Design the service cover of a sheet-steel junction box on a robot's forearm.

- Mouth: 104 mm wide and 146 high over the outside. The sides have lips 16 mm wide. At top and bottom there is only the bare edge of 1.5 mm sheet.
- Four M3 screws at 42 mm to either side of the middle, 26 and 124 mm above the box's bottom.
- A soft gasket lies between. It must be pressed on all four sides, also if the cover sits up to 0.5 mm off centre.
- An M5 earth stud stands on the inside, and no hole for it may reach the outside.
- The elbow under the box turns at up to 273°/s, in oil mist and spray.
- Taken off by hand at each service. 300 a year.

The weak places are top and bottom, where the gasket bears on an edge only 1.5 mm wide. So the lid is 148 mm high, 1 mm past the box at each end, and still covers those edges when it sits 0.5 mm off. At the sides the 16 mm lips give width enough, and there the lid is flush at 104 mm.

It is a flat piece of 1.5 mm DC01, laser-cut. A soft gasket needs little pressure, so the lid has no folded rim. Low-carbon steel also takes a welded earth stud on its inner face without a hole. It would rust in the spray, so the lid is powder-coated after the stud is welded on, with the stud masked to keep the earth contact bare.

Four 3.4 mm holes pass the M3 screws. They lie 47 mm below and 51 above the lid's middle, as the box's threads do. The corners are rounded by 1 mm.

CAD program (CadQuery, mm):

```python
"""Box lid. The origin is the middle of its inner face, 73 mm above the box's bottom; y points up the box and z outward."""

import cadquery as cq

CLEAR = {3: 3.4, 4: 4.5, 5: 5.5, 6: 6.6, 8: 9, 10: 11}
SHEET = 1.5
EBOX_W = 104
EBOX_H = 146
LID_SCREW_IN, LID_SCREW_Z = 10, (26, 124)
GASKET_LAP = 1  # a gasket runs this far past a wall's edge that bears on it

LID_POINTS = [(side * (EBOX_W / 2 - LID_SCREW_IN), z) for z in LID_SCREW_Z for side in (-1, 1)]
LID_HOLES, LID_H = [(x, z - EBOX_H / 2) for x, z in LID_POINTS], EBOX_H + 2 * GASKET_LAP

result = (
    cq.Workplane("XY")
    .box(EBOX_W, LID_H, SHEET, centered=(True, True, False))
    .edges("|Z")
    .fillet(GASKET_LAP)
    .faces(">Z")
    .workplane(origin=(0, 0, 0))
    .pushPoints(LID_HOLES)
    .hole(CLEAR[3])
)
```
